An arm travels up and down through a tall slot in a machine's column. A rubber lip on each edge keeps powder out, but would not stop a finger. Design the piece that clamps one lip and guards that edge; its twin faces it across the slot. Datum: the slot's middle line, and the piece's lower end.

- The slot is 23 mm wide, and the arm through it 6 mm thick. The column's wall closes the slot from 1,318 mm up.
- A 20 mm square post stands along each edge, from 11.5 to 31.5 mm off the middle. It is 1,538 mm high and starts 2 mm below the datum.
- The post has six pilot holes for 3.5 mm tapping screws, 21.5 mm off the middle, the first at 138 mm and then every 228.
- A 12 mm test finger must not pass between the twins. The arm must clear each by at least 2 mm.
- Powder dust; 600 a year.

The finger and the arm fix the inner edge. At 5.5 mm from the middle, the twins leave 11 mm: less than the finger, and 2.5 mm a side for the arm.

The strip is flat 2 mm DC01, laser-cut and powder coated. It is 23.5 mm wide, from 5.5 to 29 mm, so it covers most of the post and overhangs it by only 6 mm. At 1,534 mm long it stops 2 mm short of each end of the post and covers the lip along its whole length. The top 256 mm, above the last screw, holds the lip only loosely, but all except 40 mm of that lies behind the closed wall.

Six 4.5 mm holes match the pilots. They give each strip 0.5 mm of play, which could open the gap to 12 mm, so the strips are set inward and gauged before the screws are tightened.

The model, in build123d:

```python
"""Slot strip."""

from functools import cache
from build123d import *

SHEET = 2
CLEAR = {3: 3.4, 4: 4.5, 5: 5.5, 6: 6.6, 8: 9, 10: 11, 12: 13}  # ISO 273 medium, but fine for M12
COLUMN_TOP = 1880
SLOT_X = (-228, -205)
CORNER = 20
LIP_EDGE, LIP_BOTTOM, STRIP_GAP = 29, 342, 11  # steel strips behind the rubber lips keep a finger out
LIP_SCREW_Z = range(480, 1621, 228)
X, Y, Z = Vector(1, 0, 0), Vector(0, 1, 0), Vector(0, 0, 1)
CUT = Mode.SUBTRACT


def frame(at, up=Z, along=None):
    """A place whose z points along up."""
    return Plane(Vector(at), x_dir=along or (Y if abs(up.X) > 0.5 else X), z_dir=up).location


def block(x, y, z, mode=Mode.ADD):
    with Locations(tuple(sum(span) / 2 for span in (x, y, z))):
        Box(*(abs(b - a) for a, b in (x, y, z)), mode=mode)


def about(size):
    return (-size / 2, size / 2)


def boss(points, way, d, length, mode=Mode.ADD):
    with Locations(*[frame(p, way) for p in points]):
        Cylinder(d / 2, length, align=(Align.CENTER, Align.CENTER, Align.MIN), mode=mode)


def drill(points, way, d, depth):
    boss(points, way, d, depth, CUT)


LIP_H, LIP_SCREW = COLUMN_TOP - 2 * SHEET - LIP_BOTTOM, (SLOT_X[1] - SLOT_X[0] + CORNER) / 2
LIP_HOLES = [(LIP_SCREW, z - LIP_BOTTOM, -SHEET / 2) for z in LIP_SCREW_Z]


@cache
def make_slot_strip():
    """x from the slot's middle."""
    with BuildPart() as p:
        block((STRIP_GAP / 2, LIP_EDGE), (0, LIP_H), about(SHEET))
        drill(LIP_HOLES, Z, CLEAR[4], SHEET)
    return p.part


result = make_slot_strip()
```
